The battery plug at the back of a small robot's belly needs a cover that also guides the pack's socket. We need 100 a year. Datum: x from the plug's centre, y rearward, z up from the waist.

The plug's seat ends in a flat face at y 6, with two 1.6 mm pilot holes at x ±11.3, z 5.5. Flush with it is the plug's flange, 17 x 7.4 mm, centred at z 4 and free to come out rearward. The plug's body, 13 x 7.4, runs on to y 11 and its blades to y 17.5. The socket has the same section, is 14 long, and is pushed on and pulled off by hand with up to 40 N.

The deck is at z −1.5 and the pack slides past at z 10. The part goes in from the rear, past a 5 mm boss at x 15, y 19 that stands up to z 3.

The part has to hold the flange against 40 N, cover the blades and steer the socket. Sintered PA12 gives plate and tube in one piece, without a tool.

A 2 mm plate lies over seat and flange, with a screw at each side. Each screw takes 20 N, 3.4 mm out from the tube, so the plate sees 20 x 3.4 / (9.4 x 2² / 6) = 11 MPa, which is low for this nylon.

The tube runs to y 18.5, 1 mm past the blades. Inside it is 13.4 x 7.8, 0.2 mm clear all round, with a chamfered mouth. A plugged socket still stands out 6.5 mm for the fingers. The tube's top is at z 9.1, 0.9 under the pack.

The plate's lower corners are cut off at 45°. At the boss's top it is 12.1 mm to each side and passes the boss, which begins at 12.5.

The model, in OpenSCAD:

```openscad
/* Plug shroud. */

$fn = 96;

FIT = 0.2;
GRIP = 2;                                // plastic under a screw's head
CLEAR = 2.4;
LEAD_IN = 0.4;
SKIN = 1.2;
DECK_H = -4;
T_PLUG = [13, 7.4, 7];
T_BLADE = 6.5;
T_FLANGE = [17, 2];
T_PLUG_AT = [9, 11, 4];
T_SEAT = [14.3, 8];
T_SCREWS = [[-11.3, 5.5], [11.3, 5.5]];

T_BACK = T_PLUG_AT[1] - T_PLUG[2];
SHROUD_Y = T_BACK + T_FLANGE[1];
DECK_TOP = DECK_H + 2.5;

width = T_PLUG[0];
thick = T_PLUG[1];
face = T_PLUG_AT[1];
z = T_PLUG_AT[2];
half = T_SEAT[0];
across = pm(width / 2 + FIT);
high = [z - thick / 2 - FIT, z + thick / 2 + FIT];
mouth = face + T_BLADE + 1;
foot = DECK_TOP + FIT;
eps = 0.05;

function pm(size) = [-size, size];

// An outline, drawn in x and z, extruded over a span of y.
module slab(span)
    translate([0, span[1], 0])
        rotate([90, 0, 0])
            linear_extrude(span[1] - span[0])
                children();

module rectangle(u, v)
    translate([u[0], v[0]])
        square([u[1] - u[0], v[1] - v[0]]);

module oblong(u, v, r)
    offset(r = r)
        offset(delta = -r)
            rectangle(u, v);

// The chamfer round the mouth of a pocket, which opens toward +z.
module lead_in(u, v, r = 0.3, size = 0.5)
    hull()
        for (x = [u[0] + r, u[1] - r], y = [v[0] + r, v[1] - r])
            translate([x, y, -size - eps])
                cylinder(r1 = r - eps, r2 = r + size + eps, h = size + 2 * eps);

module ears(r = 1)
    hull() {
        // cut back below, to pass the waist screw's boss
        polygon([[-(half - 6.5), foot], [half - 6.5, foot], [0, high[1]]]);
        for (x = pm(half - r), y = [foot + 6.5 + r * tan(22.5), high[1] + 0.3 - r])
            translate([x, y])
                circle(r);
    }

// Screwed over the T plug's flange, it takes the pull of unplugging, covers the blades and guides the socket
module shroud()
    difference() {
        union() {
            slab([SHROUD_Y, SHROUD_Y + GRIP])
                ears();
            slab([SHROUD_Y, mouth])
                oblong(pm(across[1] + SKIN), [foot, high[1] + SKIN], 1);
        }
        slab([SHROUD_Y - 1, mouth + 1])
            rectangle(across, high);
        translate([0, mouth, 0])
            rotate([90, 0, 180])
                lead_in(across, high, size = LEAD_IN);
        translate([0, SHROUD_Y, 0])
            rotate([90, 0, 0])
                lead_in(across, high, size = 0.3);
        slab([SHROUD_Y - eps, SHROUD_Y + GRIP + eps])
            for (p = T_SCREWS)
                translate(p)
                    circle(d = CLEAR);
    }

shroud();
```
